Behind a rover's rear axle hangs a ground radar, and this flat part holds it out from two upright legs. Take the rear screws of the legs as datum: each leg has M3 threads at 0 and 60 mm forward, 130 mm to either side of the centreline. A thin plate 360 mm wide, from 12 to 192 mm behind the datum, hangs under the part with two antennas; together they weigh about 1 kg, centred 103 mm behind. A stop-button box sits on top, with M3 threads at 0 and 60 mm forward, 19 mm right of centre. Knocks reach 3 g, weight so far back should be low, and two are needed a year.

A full plate would mostly carry itself, so I cut a lattice from 5 mm aluminium 6061-T6. All bars are 7 mm wide, with 11 mm round pads at the screws.

Two crossbars join the legs and form a braced bay that also takes the stop box. From the rear leg screws two long struts run together to a narrow tail 162 mm behind. Four diagonals and a middle bar meet at a knot between them and hold the plate's centre.

At 3 g the radar gives 29 N × 103 mm = 3.0 Nm at the rear crossbar. Even the two long struts alone, 36° off straight, have 2 × 7 × 5² / 6 × cos 36° = 47 mm³ and see about 64 MPa.

The thin plate is held by five M3 threads along the struts, at the knot and at the tail. The laser cuts everything but the threads in one pass, with 1 mm radii in the bays' sharp corners, and tumbling breaks the edges.

The model, in FreeCAD:

```python
"""Truss frame. x runs forward from a line 14 mm behind the legs' rear screws, y left from the centreline, z up from the underside."""

import math
import FreeCAD as App
import Part
from FreeCAD import Vector

CLEAR = {2.5: 2.9, 3: 3.4, 4: 4.5, 5: 5.5, 6: 6.6, 8: 9}
TRUSS_T = 5
BAR_W = 7
LEG_Y = 130
TRUSS_U, TRUSS_APEX, TRUSS_KNOT = (14, 74), (-148, 14), -50
STOP_BOX_AT = (24, -19)
Z = Vector(0, 0, 1)


def both(points):
    """Each point and its twin on the other side."""
    return [(x, side * y) for x, y in points for side in (-1, 1)]


def drill(points, d, depth):
    return [Part.makeCylinder(d / 2, depth, Vector(x, y, 0)) for x, y in points]


def thread(points, d, depth):
    """Tapped right through."""
    return drill(points, d, depth)


TRUSS_LEG_HOLES = both([(u, LEG_Y) for u in TRUSS_U])
TRUSS_SIDE = (LEG_Y - TRUSS_APEX[1]) / (TRUSS_U[0] - TRUSS_APEX[0])  # slope of the long struts
TRUSS_PLATE_HOLES = both([TRUSS_APEX, (-3, LEG_Y - (TRUSS_U[0] + 3) * TRUSS_SIDE)]) + [(TRUSS_KNOT, 0)]
STOP_BOX_HOLES = [(u, STOP_BOX_AT[1]) for u in TRUSS_U]

(rear, front), (tail, tip), knot = TRUSS_U, TRUSS_APEX, TRUSS_KNOT
elbow = (-92, tip + (-92 - tail) * TRUSS_SIDE)
bars = [((rear, 0), (rear, LEG_Y)), ((front, 0), (front, LEG_Y)), ((rear, LEG_Y), (front, LEG_Y)), ((rear, 68), (front, LEG_Y)), ((rear, 68), (front, 0)),
        ((rear, LEG_Y), TRUSS_APEX), ((tail, 0), TRUSS_APEX), ((rear, LEG_Y), (knot, 0)), ((knot, 0), elbow)]


def sharp(bay, corner):
    sides = [e for e in bay.Edges if any(v.isSame(corner) for v in e.Vertexes)]
    return all(isinstance(e.Curve, Part.Line) and e.Length > 8 for e in sides)


web = []
for a, b in [((a[0], side * a[1]), (b[0], side * b[1])) for a, b in bars for side in (-1, 1)] + [((tail, 0), (rear, 0))]:
    start, along = Vector(a[0], a[1], 0), Vector(b[0] - a[0], b[1] - a[1], 0)
    bar = Part.makeBox(along.Length, BAR_W, TRUSS_T, start - Vector(0, BAR_W / 2, 0))
    bar.rotate(start, Z, math.degrees(math.atan2(along.y, along.x)))
    web.append(bar)
for x, y in TRUSS_PLATE_HOLES:
    web.append(Part.makeCylinder(5.5, TRUSS_T, Vector(x, y, 0)))
for x, y in TRUSS_LEG_HOLES + STOP_BOX_HOLES:
    boss = Part.makeCylinder(5.5, TRUSS_T, Vector(x, y, 0))
    boss.rotate(Vector(x, y, 0), Z, -90 if y > 0 else 90)  # keeps the seam inside the bar
    web.append(boss)
frame = web[0].multiFuse(web[1:]).removeSplitter()

top = max(frame.Faces, key=lambda f: f.CenterOfMass.z)
bays = [w for w in top.Wires if not w.isSame(top.OuterWire)]
corners = [corner for bay in bays for corner in bay.Vertexes if sharp(bay, corner)]
uprights = [e for e in frame.Edges
            if e.BoundBox.ZLength > TRUSS_T / 2 and any(v.isSame(corner) for v in e.Vertexes for corner in corners)]
frame = frame.makeFillet(1, uprights)

holes = drill(TRUSS_LEG_HOLES + STOP_BOX_HOLES, CLEAR[3], TRUSS_T)
holes += thread(TRUSS_PLATE_HOLES, 3, TRUSS_T)

result = frame.cut(holes)
Part.show(result)
```
